- Insulates the winding from the iron in a small stepper's stator and keeps the coils in place. One goes in from each end: 10,000 a year.
- Stator: 17 mm long, eight poles 2.4 mm wide. The slots lie between octagons of 9.0 and 12.2 mm apothem, with 1.8 mm mouths toward the bore.
- Coils: 46 turns of 0.2 mm wire a pole, wound in place by a needle through the mouths, built up 1.6 mm over the end.
- Room above the stator's face: an octagon of 12.3 mm apothem, 4.7 mm high, round a bearing boss of up to 8.8 mm radius.
- At the rear end it carries a circuit board 0.8 mm thick, which must clear the coils. The board is located at 11.5 mm radius, 22.5° either side of its middle. The same piece should serve both ends.
- Supply 24 V; the motor runs hot, up to about 80 °C.

Eight thin slot liners joined by a ring make a moulding. PA6 flows into thin walls and stands the heat.

The liners reach 8.3 mm into the stack from each end, so two formers leave a 0.4 mm gap in the middle and never meet before they seat. Each has 0.05 mm of play in the slot. The wall is 0.7 mm at the face and thins to about 0.55 mm at the tip, as both sides have 0.5° of draft. At 24 V that is ample.

Above the face, an outer rim and a 5 mm wide lip on each pole rise to 2.7 mm. They hold the coil ends, which reach 2.3 mm, and the rim bears the board clear of the wire. Between the liners, each coil has a window 1.7 mm deep.

Two 1 mm pegs, 1.2 mm high, stand on thickened posts of the rim and locate the board. At the front they carry nothing, but their tops at 3.9 mm still fit under the 4.7 mm ceiling, so one mould serves both ends.

CAD program (CadQuery, mm):

```python
"""Coil former. Lies on the stack at z = 0 and lines its slots. Rim and lips keep the coils in; the rim carries the board and two pegs locate it."""

from math import cos, radians, sin, tan
import cadquery as cq

POLES = 8
POLE_W = 2.4
SHOE = 9
YOKE = 12.2
SLOT_MOUTH = 1.8
POLE_ANGLE = 360 / POLES
LINER_T, LINER_L, LINER_PLAY, LINER_DRAFT = 0.7, 8.3, 0.05, 0.5
RIM_T, RIM_H, LIP_W, FORMER_R = 0.8, 2.7, 5, 0.25
PEG_D, PEG_H, PEG_RADIUS, POST_W = 1, 1.2, 11.5, 1.6
WINDOW_IN, WINDOW_OUT = SHOE + LINER_PLAY + LINER_T, YOKE - LINER_PLAY - LINER_T
PEG_ANGLES = [90 - POLE_ANGLE / 2, 90 + POLE_ANGLE / 2]


def polar(radius, angle):
    return radius * cos(radians(angle)), radius * sin(radians(angle))


def octagon(apothem):
    """The corners of an octagon with a flat across each pole."""
    radius = apothem / cos(radians(POLE_ANGLE / 2))
    return [polar(radius, (i + 0.5) * POLE_ANGLE) for i in range(POLES)]


def octagon_ring(outer, inner, z, height):
    """An octagonal ring, sized by its apothems."""
    return (
        cq.Workplane("XY", origin=(0, 0, z))
        .polyline(octagon(outer))
        .close()
        .polyline(octagon(inner))
        .close()
        .extrude(height)
    )


def slot(inset=0, mouth=SLOT_MOUTH):
    """One winding slot, centred on +x, smaller all round by inset, with its mouth toward the bore."""
    half = radians(POLE_ANGLE / 2)
    inner, outer, side = SHOE + inset, YOKE - inset, POLE_W / 2 + inset
    flank = [
        (r * cos(half) + side * sin(half), side * cos(half) - r * sin(half))
        for r in (inner, outer)
    ]
    if mouth:
        flank = [
            (SHOE + 0.3 - 3 / 2, -mouth / 2),
            (inner / cos(half) - mouth / 2 * tan(half), -mouth / 2),
        ] + flank
    points = flank + [(outer / cos(half), 0)] + [(x, -y) for x, y in reversed(flank)]
    if not mouth:
        points.append((inner / cos(half), 0))
    return cq.Wire.makePolygon([cq.Vector(x, y, 0) for x, y in points], close=True)


def drafted_slots(outline, top, depth, draft):
    """The outline taken down from top at all eight slots, narrowing by the draft angle."""
    end = outline.offset2D(-depth * tan(radians(draft)), "intersection")[0]
    solid = cq.Solid.makeLoft(
        [
            outline.moved(cq.Location(cq.Vector(0, 0, top))),
            end.moved(cq.Location(cq.Vector(0, 0, top - depth))),
        ]
    )
    return (
        cq.Workplane("XY")
        .polarArray(0, POLE_ANGLE / 2, 360, POLES)
        .eachpoint(lambda loc: solid.moved(loc), True)
    )


lip_in, rim_out = WINDOW_IN - RIM_T, WINDOW_OUT + RIM_T

# Flange and slot liners
former = octagon_ring(rim_out, lip_in, 0, LINER_T).union(
    drafted_slots(slot(LINER_PLAY, mouth=0), 0, LINER_L, LINER_DRAFT)
)

# Windows for the coils
window = slot(LINER_PLAY + LINER_T)
window = window.fillet(
    FORMER_R, [corner for corner in window.Vertices() if corner.Center().Length > WINDOW_IN]
)
former = former.cut(drafted_slots(window, LINER_T, LINER_T + LINER_L, -LINER_DRAFT))

# Rim, lips and peg posts
rim = octagon_ring(rim_out, WINDOW_OUT, LINER_T, RIM_H - LINER_T)
lips = (
    cq.Workplane("XY", origin=(0, 0, LINER_T))
    .polarArray(WINDOW_IN - RIM_T / 2, 0, 360, POLES)
    .rect(RIM_T, LIP_W)
    .extrude(RIM_H - LINER_T)
)
posts = (
    cq.Workplane("XY", origin=(0, 0, LINER_T))
    .polarArray(PEG_RADIUS + RIM_T / 2, PEG_ANGLES[0], POLE_ANGLE, len(PEG_ANGLES))
    .slot2D(RIM_T + POST_W, POST_W)
    .extrude(RIM_H - LINER_T)
)
pegs = (
    cq.Workplane("XY", origin=(0, 0, RIM_H))
    .pushPoints([polar(PEG_RADIUS, angle) for angle in PEG_ANGLES])
    .circle(PEG_D / 2)
    .extrude(PEG_H)
)

result = former.union(rim.union(posts)).union(lips).union(pegs)
```
